Two arms form the strut under a table leaf, and a spring snaps their knee past straight. Design the arm between knee and leaf. Datum: the knee pivot, with x continuing the other arm's centreline when locked.

- The knee rivet is fixed in this arm by a 4 mm neck; the other arm turns on it. The leaf's rivet has a 4.9 mm shoulder, 2.8 mm long, on which this arm turns.
- The leaf's pivot is 91 mm from the knee. Locked, the arms stand 5 degrees past straight, the knee above the line.
- The other arm is 14 mm wide, lies 0.3 mm in front, and must be stopped there.
- A spring of 1 mm wire, 68 mm free length over its loops and 0.55 N/mm is hooked on a 4 mm stud at (-105, 11). It must hold the knee locked with at least 0.3 N m.
- The strut carries 80 N.
- 800 a year; no press tools.

Flat 2.5 mm DC01 steel, laser-cut, drilled and zinc-plated, turns on the leaf's shoulder with 0.3 mm of end play. The body is 14 mm wide. Its tip lies 5 degrees below the x axis, so the other arm's edge can serve as the stop face.

Behind the knee the arm grows a tail with two stud holes. The one at (-16, -9) takes a 4 mm stop stud, which touches the other arm's edge at y = -7. The one at (-6, -16) takes a 4 mm stud for the spring. From there the spring's line passes 17 mm from the knee. Locked, the spring is 108.6 mm long over its loops, and its 22 N gives 0.38 N m.

The tail has a 5 mm radius round each stud, which leaves 3.5 mm of steel beside the 3 mm holes. Both are countersunk behind, so that the studs can be peened flush. The knee hole is 4 mm, for a fixed rivet. The leaf hole is reamed to 5 mm, to turn.

The part in CadQuery (millimetres):

```python
"""Short arm. From the knee to the leaf's rivet. The stop on its tail comes up under the long arm when the knee is past centre."""

from math import cos, radians, sin
import cadquery as cq

SHEET = 2.5
ARM = 14
SHORT_ARM = 91
OVER_CENTRE = 5
RIVET = 4
PIVOT = 5
STUD = 4
STUD_TAIL = 3
STUD_SINK = 4.5
LOBE_R = 5
HOOK_AT, STOP_AT = (-6, -16), (-16, -(ARM + STUD) / 2)
SHORT_TIP = (SHORT_ARM * cos(radians(OVER_CENTRE)), -SHORT_ARM * sin(radians(OVER_CENTRE)))

# Seen from below, y is reversed
UNDERSIDE = cq.Plane(origin=(0, 0, 0), xDir=(1, 0, 0), normal=(0, 0, -1))

bar = (
    cq.Workplane("XY")
    .moveTo(SHORT_TIP[0] / 2, SHORT_TIP[1] / 2)
    .slot2D(SHORT_ARM + ARM, ARM, -OVER_CENTRE)
    .extrude(SHEET)
)

arm = (
    cq.Workplane("XY")
    .polyline([(0, 0), STOP_AT, HOOK_AT])
    .close()
    .offset2D(LOBE_R)
    .extrude(SHEET)
    .union(bar)
    .moveTo(0, 0)
    .circle(RIVET / 2)
    .moveTo(*SHORT_TIP)
    .circle(PIVOT / 2)
    .cutBlind(SHEET)
    .copyWorkplane(cq.Workplane(UNDERSIDE))
    .pushPoints([(x, -y) for x, y in (HOOK_AT, STOP_AT)])
    .cskHole(STUD_TAIL, STUD_SINK, 90)
)

result = arm
```
